A plastic nest that holds parts for testing is fixed to its carriage by two long M5 cap screws from above. Something is needed under each screw head, because the head alone would dent the plastic.

- The nest's top is flat acetal with a 5.5 mm hole for each screw.
- From the hole's middle, the nest's bevelled edges begin 8 mm away on two sides, and the part's pocket is about 17 mm away.
- Screw head: 8.5 mm in diameter, 5 mm high. The screw is tightened to about 2 N m, roughly 2 kN.
- The screw's length allows 2 mm between its head and the nest.
- Operators' fingers pass over the spot with every part, so nothing may catch or scratch, and it must stay clean without paint.
- Two per station, 20 a year.

Under the bare head, 2 kN would rest on 33 mm² and press with about 60 MPa, close to what acetal bears. A seat 15 mm in diameter has 153 mm² and brings that down to 13 MPa. It also stays inside the 8 mm to the nest's bevels.

A flat washer would spread the load too, but leave the screw's head standing up among the fingers. So the piece is a cup, 7 mm high, with a 2 mm floor and a 9 mm bore 5 mm deep. The head sits flush in it. The outer top edge is rounded by 2 mm, which leaves a rim 1 mm wide round the bore.

Stainless 303 turns well and needs no coating where hands rub. The cup is turned and bored from bar, parted off, and faced on its seat so that it lies flat.

The part in FreeCAD (millimetres):

```python
"""Nest cup. Spreads the load of a nest screw over the acetal."""

import FreeCAD as App
import Part
from FreeCAD import Vector

BEVEL = 1.0
CUP_D, CUP_H, CUP_BORE, CUP_FLOOR = 15, 7, 9, 2
CLEARANCE = {3: 3.4, 4: 4.5, 5: 5.5, 6: 6.6}


cup = Part.makeCylinder(CUP_D / 2, CUP_H)
top_edge = [e for e in cup.Edges if e.CenterOfMass.z > CUP_H - 0.01]
cup = cup.makeFillet(2 * BEVEL, top_edge)

hole = Part.makeCylinder(CLEARANCE[5] / 2, CUP_H + 2, Vector(0, 0, -1))
counterbore = Part.makeCylinder(CUP_BORE / 2, CUP_H - CUP_FLOOR + 1, Vector(0, 0, CUP_FLOOR))
cup = cup.cut(hole).cut(counterbore)

result = cup
Part.show(result)
```
